Upper body of a tractor brake valve manifold. It holds the valves that reduce pump oil to 30 bar for two accumulator circuits and the parking brake.
- Datum: front corner of the bottom joint face; (x,y) runs back and across. The body below is 108.5 x 110 mm.
- Oil crosses at: pump (59.5,57), reduced (43.5,43), solenoid feed (96,43), circuit two (53,23), drains (15,81), (61.5,81), (79.5,21.5), (89.5,80). Seal pockets below are up to 15.8 mm wide.
- Dowels, 6 mm, 6 mm proud: (9,30), (78,100).
- Threads below: M8 (9,9), (66,9), (9,101); M6 (95.5,9), (67.5,103), (88.5,103).
- It takes a 12 mm spool with M30 cap, two 11 mm check balls, an M14 relief cartridge and a size 08 solenoid valve.
- Ports: four M14, one M12, one M22 gauge adapter; M8 bracket thread.
- 220 bar, -20 to 100 °C, 3,000 a year.

The block has to hold 220 bar and a spool that seals by its fit alone, so it is ductile iron, which expands with a steel spool. It is milled from bar, 105 x 110 x 59 mm, and drilled square to its faces. The passages are too slender to core in a casting.

The oil runs on two levels. The spool bore lies 20 mm above the joint with the reduced-pressure line beside it. Circuit one runs about 41 mm up, where it meets its two ports, the gauge adapter and the solenoid valve. One check valve stands upright between the levels, so a single hole joins them. The other lies flat from the side.

The spool bore runs right through to a plugged hole at the back, so it can be honed from end to end. The joint face stays plain round every crossing, because the seal pockets are in the body below. Screw heads sink 19 mm, clear of the ports on top. The dowel holes are 0.03 mm over size, so the block slips on.

The model, in FreeCAD:

```python
"""Upper block. x and y run as in the brief; z counts from the underside of the body below, so the joint face is at z = 60."""

import FreeCAD as App
import Part
from FreeCAD import Vector
from math import tan, radians

WIDTH, HEIGHT, JOINT = 110, 119, 60
UPPER_LENGTH = 105
EDGE = 0.6
BLOCK = (0, 0, JOINT), (UPPER_LENGTH, WIDTH, HEIGHT)
FACES = {"front": ((-1, 0, 0), (0, -1, 0)), "back": ((1, 0, 0), (0, 1, 0)), "side": ((0, -1, 0), (1, 0, 0)),
         "far": ((0, 1, 0), (-1, 0, 0)), "top": ((0, 0, 1), (1, 0, 0)), "bottom": ((0, 0, -1), (1, 0, 0))}
PITCH, SPOT, FLUSH_HEAD = 1.5, 0.5, 3
STUD = 11
LONG_STUD = 14
GLAND, CAP_GLAND = (2.1, 1.25, 2.8), (2.7, 1.5, 3)  # over the thread: lead-in, housing, and its depth, for the cone of ISO 6149
STACK_SINK = 19
DOWEL_D, DOWEL, DOWEL_IN, DOWEL_PLAY = 6, 16, 10, 0.03
POINT, LEAD = tan(radians(31)), tan(radians(60))  # a 118 degree drill's point and a 30 degree lead-in, by their radius
TIPS = {"drill": POINT, "sink": 1, "seat": 1, "lead": LEAD}
REDUCER = (57, 80)
CAP_THREAD = 30
CAP_STUD = 16
CAP_BORE = 22
REDUCER_D = 12
REDUCER_FLOOR = 23
T_GALLERY = 61.5
M1 = (30, 103)
ADAPTER_THREAD = 22
RELIEF = (45.5, 104)
RELIEF_THREAD = 14
RELIEF_NOSE_D = 11.5
CHECK_SEAT = 7
CHECK_CONE = 9
CHECK_SHORT = 28.5
CHECK_LONG = 36
LS_SHUTTLE = (43.5, 43)
THERMAL = (53, 23)
PARK = (83.5, 101)
UNF = 19.05
UNF_PITCH = 1.588
OUTER_PORT = 15.5
WORK_PORT = 29.5


def drill(d, depth):
    return [("drill", d, depth)]


def reamed(d, depth):
    return [("flat", round(4 * d - 1) / 4, depth), ("ream", d, depth - 0.5)]


def lead(d, depth):
    return [("lead", d, depth)]


def tapped(d, pitch, depth):
    return [("drill", round(d - pitch, 1), depth + 3 * pitch), ("sink", d + 0.6, 0), ("tap", d, depth)]


def stud_hole(d, spot, core, sunk, pitch, length):
    """Spot face, core and thread; the tap goes 1.5 pitches past a stud of this length."""
    return [("pocket", spot, sunk), ("flat", round(d - pitch, 1), sunk + max(core, length + 3 * pitch)),
            ("tap", d, sunk + length + 1.5 * pitch)]


def port(d, spot, core=0, pitch=PITCH, length=12):
    """Flat-faced port, DIN 3852-1 form X."""
    return stud_hole(d, spot, core, SPOT, pitch, length) + [("sink", d + 0.6, SPOT)]


def sealed(d, spot, core=0, sunk=SPOT, pitch=PITCH, length=STUD, gland=GLAND):
    """Port for a stud with an O-ring in its neck."""
    wide, over, depth = gland
    return stud_hole(d, spot, core, sunk, pitch, length) + [("pocket", d + over, sunk + depth)] + lead(d + wide, sunk)


def dowel_hole(play, length):
    return reamed(DOWEL_D + play, length + 1.5) + [("sink", DOWEL_D + 0.6, 0)]


def ball_seat(floor, depth):
    return reamed(CHECK_SEAT, depth) + [("seat", CHECK_CONE, floor)]


CAVITY = sealed(UNF, 26, 18.5, pitch=UNF_PITCH) + lead(17, 19) + reamed(15.875, 33) + lead(15.3, 33) + reamed(14.29, 43.5)
SCREWS_M8 = ((9, 9), (66, 9), (9, 101))
SCREWS_M6 = ((95.5, 9), (67.5, 103), (88.5, 103))
DOWELS_TOP = ((9, 30), (78, 100))
L_CROSS, TOP_PORTS = 79.5, 23
P_RISER, RELIEF_DRAIN, R_LINE = 59.5, (21, 97), (43, 78.5)
CROSSINGS = {"P": ((P_RISER, REDUCER[0]), drill(5, 28)),
             "S": ((96, R_LINE[0]), drill(4, 19)),
             "spool vent": ((15, 81), drill(4, 27)),  # vents the brake spool in the body below, where an orifice damps it
             "relief L": ((L_CROSS, RELIEF_DRAIN[0] + 0.5), drill(5, 38)),
             "spring L": ((T_GALLERY, 81), drill(5, 26.5)),
             "park L": ((UPPER_LENGTH - OUTER_PORT, 80), drill(5, 37)),
             "R": (LS_SHUTTLE, drill(4, 21)),
             "S2": (THERMAL, drill(4, 19))}
HOLES = {
    "A1": ("top", (TOP_PORTS, 76), port(14, 22, core=17.5)),
    "F1": ("top", (TOP_PORTS, 50.5), port(14, 22, core=17.5)),
    "A2": ("top", (27, 14.5), port(14, 22)),
    "A2 drop": ("top", (27, 17.5), drill(5, 29)),
    "check 1": ("top", (45, 45), sealed(14, 22, CHECK_SHORT) + ball_seat(SPOT + CHECK_SHORT, 40)),
    "check 2": ("side", (47, 78.5), sealed(18, 25, length=LONG_STUD) + lead(14, 19)
                + [("flat", 12.5, SPOT + CHECK_LONG)] + ball_seat(SPOT + CHECK_LONG, 56)),
    "relief": ("side", RELIEF, sealed(RELIEF_THREAD, 22, 23) + lead(12.2, 23.5) + reamed(RELIEF_NOSE_D, 31) + drill(5, 42)),
    "F2": ("side", (24.5, 71), port(12, 20) + drill(6, 30)),
    "S2 cross": ("side", (27, 90), sealed(12, 17.3, sunk=FLUSH_HEAD) + drill(6, 30)),
    "bracket": ("side", (81, 84.5), tapped(8, 1.25, 10)),
    "reducer": ("front", REDUCER, sealed(CAP_THREAD, 41, length=CAP_STUD, gland=CAP_GLAND)
                + [("flat", CAP_BORE, REDUCER_FLOOR), ("hone", REDUCER_D, 92)]),
    "M1": ("front", M1, sealed(ADAPTER_THREAD, 30.5) + drill(8, TOP_PORTS)),
    "spring drain": ("front", (83, 86.5), drill(4, T_GALLERY)),
    "PB line": ("front", (91, 76), drill(5, 77)),
    "S2 line": ("front", (29.5, 83), drill(5, 46)),
    "park": ("back", PARK, CAVITY + drill(6, UPPER_LENGTH - TOP_PORTS)),
    "S1 plug": ("back", (35, 104), sealed(18, 25, length=LONG_STUD)),
    "S1 line": ("back", (37, 100.5), drill(6, 81)),
    "reducer plug": ("back", REDUCER, sealed(14, 22)),
    "relief drain": ("back", RELIEF_DRAIN, drill(5, 63)),
    "R line": ("back", R_LINE, drill(4, 60)),
    "S1 cross": ("far", (TOP_PORTS, PARK[1]), drill(7, 78)),
    "spring cross": ("far", (20.8, 86.5), drill(4, 46)),
    "PB": ("far", (50, 76), port(14, 22, core=18.5)),
    "S2 riser": ("bottom", (26, 29.5), drill(5, 29)),
    "PB riser": ("bottom", (UPPER_LENGTH - WORK_PORT, 88.5), drill(5, 39)),
    **{f"{name} up": ("bottom", p, up) for name, (p, up) in CROSSINGS.items()},
    **{f"dowel hole {p}": ("bottom", p, dowel_hole(DOWEL_PLAY, DOWEL - DOWEL_IN)) for p in DOWELS_TOP},
    **{f"M8 {p}": ("top", p, [("flat", 14, STACK_SINK)] + drill(9, 61)) for p in SCREWS_M8},
    **{f"M6 {p}": ("top", p, [("flat", 11, STACK_SINK)] + drill(6.6, 61)) for p in SCREWS_M6},
}


def mouth(face, place):
    """The placement of a hole's mouth, z outward."""
    way, right = FACES[face]
    axis = [abs(v) for v in way].index(1)
    origin = place[:axis] + (BLOCK[way[axis] > 0][axis],) + place[axis:]
    return App.Placement(Vector(*origin), App.Rotation(Vector(*right), Vector(), Vector(*way), "ZXY"))


def hole_shape(steps):
    parts = []
    for how, d, depth in steps:
        r = d / 2
        tip = TIPS.get(how, 0) * r
        parts.append(Part.makeCylinder(r, depth + 1, Vector(0, 0, -depth)))
        if tip:
            parts.append(Part.makeCone(0, r, tip, Vector(0, 0, -depth - tip)))
    return parts[0].multiFuse(parts[1:]).removeSplitter()


holes = []
for face, place, steps in HOLES.values():
    hole = hole_shape(steps)
    hole.Placement = mouth(face, place)
    holes.append(hole)

block = Part.makeBox(UPPER_LENGTH, WIDTH, HEIGHT - JOINT, Vector(*BLOCK[0]))
block = block.makeChamfer(EDGE, block.Edges)

result = block.cut(holes).removeSplitter()
Part.show(result)
```
